Twelve cable looms, each up to 15 mm thick and together up to 5 kg a metre, run along the service bay of a process machine and must be carried under its roof. They are laid in from the front when their ends are already wired, so nothing can be threaded. The run is 4,980 mm long and is made as two equal, interchangeable lengths, because the folding machine takes 2.5 m. Steel roof bearers 60 wide, box sections with their corners rounded to 6, cross above, their undersides 1,850 over the floor; from the start of the first length they lie at 30, 725, 1,535 and 2,345, and from the start of the second at 1,030, 1,765 and 2,460. The bay holds acid plant, and 24 lengths are needed a year.

Laying in from the front asks for a trough that is open on that side. I fold one from 3 mm S235: a floor 100 wide, a rear wall 100 high that reaches the bearers, and a front lip of 50. That leaves a 50 mm gap over the lip for a loom to go in. Inside, 94 mm takes six looms of 15 side by side, and a second layer lies on them.

Only the rear wall's top edge is welded to the bearers, so the load hangs beside the weld. The second length is the worst, as it overhangs its first bearer by 1,030. With 5.7 kg/m of its own it weighs 261 N. Even if that bearer took all of it, 50 mm out, that would be 13.1 N m on a section 48 x 3, as the bearer is flat underneath for 48 mm only, or 181 MPa against a yield of 235.

There are no holes, so either length fits either place. Paint covers it together with the frame.

CAD program (CadQuery, mm):

```python
"""Loom channel. Carries the cables along the service bay, in two lengths; they are laid in over its lip, from the front."""

import cadquery as cq


def span(middle, size):
    return middle - size / 2, middle + size / 2


def grown(ends, by):
    return ends[0] - by, ends[1] + by


LENGTH = 5000
HEIGHT = 1920
SHEET = 10
POST = 60
BOX_WALL = 3
WHOLE_Y = (SHEET, LENGTH - SHEET)
TOP_Z = (HEIGHT - SHEET - POST, HEIGHT - SHEET)
LOOM_X = span(-1560, 100)
LOOM_CHANNEL = 100
LOOM_LIP = 50
LOOM_Z, LOOM_L = (TOP_Z[0] - LOOM_CHANNEL, TOP_Z[0]), LENGTH / 2 - WHOLE_Y[0]

rear, front = LOOM_X
(rear_inside, front_inside), floor = grown(LOOM_X, -BOX_WALL), LOOM_Z[0] + BOX_WALL
lip = LOOM_Z[0] + LOOM_LIP

channel = (
    cq.Workplane("XZ", origin=(0, LOOM_L, 0))
    .polyline([
        (rear, LOOM_Z[1]),
        (rear, LOOM_Z[0]),
        (front, LOOM_Z[0]),
        (front, lip),
        (front_inside, lip),
        (front_inside, floor),
        (rear_inside, floor),
        (rear_inside, LOOM_Z[1]),
    ])
    .close()
    .extrude(LOOM_L)
)

# Bends: one thickness of radius inside, two outside
channel = channel.edges("|Y").edges(">>Z[1]").fillet(BOX_WALL)
channel = channel.edges("|Y").edges("<Z").fillet(2 * BOX_WALL)

result = channel
```
